Carries an encoder's glass disc and a small ring magnet on the rear end of a servo motor's shaft, at up to 5000 r/min and 100 °C. Z is measured from the shaft's end face, positive away from the motor.

- Shaft: steel stub of 6.015 mm, 7 mm long, with an M2.5 thread in its end. A shim of about 0.3 mm on the end face sets the height.
- Disc: glass, 1 mm thick, bore 10.4, underside at z = 3.5. Its tracks begin at radius 11.2 and need light from below. It is moved sideways until it runs true, then glued.
- Magnet: 15 mm outside, 10.04 bore, 1 mm thick, directly on the disc. Its field is read from above.
- A fixed deck with a 12 mm opening ends at z = 1.5. A circuit board begins at z = 6.8.
- 100,000 a year.

Running true matters most, so I turn it from 6061-T6 bar: bore and front first, then the disc's seat, true to them in a collet. Aluminium also leaves the magnet's field alone.

The 6 mm bore is a press of 0.015 mm on the stub. At 100 °C aluminium outgrows steel by about 0.006, so nominally it stays tight. With an H7 bore at its upper limit, 0.012 larger, the press is gone at that heat, and the centre screw must hold it. For that there is a 2 mm floor, which lands on the shim, and a 5 mm recess that sinks the screw's head.

The body is 10 mm across, so it turns freely in the deck's opening and leaves the disc 0.2 mm each way for centring. A 17 mm flange gives the glue its face and stays inside the tracks. The hub ends level with the magnet, 1.3 mm below the board.

The model, in build123d:

```python
"""Disc hub.

Its z = 0 is its front end, 5 mm before the shaft's end face, and z runs away from the motor.
SHAFT_END, HUB_SEAT, HUB_START and DISC_Z count from the motor's mounting face.
"""

from build123d import *

M25_CLEAR = 2.9
LEAD_IN = 0.3
STUB_D = 6  # carries the disc hub
SHAFT_END = 62.5
GAP_SHIM = (5.9, 3, 0.3)  # DIN 988, picked from 0.1 to 0.6 to set the disc's height
HUB_SEAT = SHAFT_END + GAP_SHIM[2]
HUB_START = 57.5
HUB_D = 10
HUB_FLANGE = (17, 1.2)
HUB_FLOOR = 2
HUB_RECESS_D = 5
DISC_Z = 66
DISC_T = 1
TURN_MAGNET = (15, 1)


def outline(corners):
    """A face from corners (x, y), or (x, y, radius) where they are rounded."""
    points = [corner[:2] for corner in corners]
    area = sum(a[0] * b[1] - a[1] * b[0] for a, b in zip(points, points[1:] + points[:1]))
    with BuildSketch(mode=Mode.PRIVATE) as sketch:
        with BuildLine():
            Polyline(points if area > 0 else points[::-1], close=True)
        make_face()
        for x, y, radius in (corner for corner in corners if len(corner) == 3):
            fillet(sketch.vertices().sort_by_distance((x, y, 0))[0], radius)
    return sketch.sketch.face()


def section(points):
    """Half a section (radius, z) that is revolved about Z."""
    return Plane.XZ * outline(points)


def hub_profile():
    """The outside of the hub, radius and z, from its front end."""
    hub, flange, seat = HUB_D / 2, HUB_FLANGE[0] / 2, DISC_Z - HUB_START
    end = seat + DISC_T + TURN_MAGNET[1]
    return [(hub - LEAD_IN, 0), (hub, LEAD_IN), (hub, seat - HUB_FLANGE[1]), (flange, seat - HUB_FLANGE[1]), (flange, seat), (hub, seat), (hub, end - LEAD_IN), (hub - LEAD_IN, end)]


floor, end = HUB_SEAT - HUB_START, hub_profile()[-1][1]
with BuildPart() as hub:
    revolve(section([*hub_profile(), (HUB_RECESS_D / 2, end), (HUB_RECESS_D / 2, floor + HUB_FLOOR), (M25_CLEAR / 2, floor + HUB_FLOOR), (M25_CLEAR / 2, floor),
                     (STUB_D / 2, floor), (STUB_D / 2, LEAD_IN), (STUB_D / 2 + LEAD_IN, 0)]), Axis.Z)

result = hub.part
```
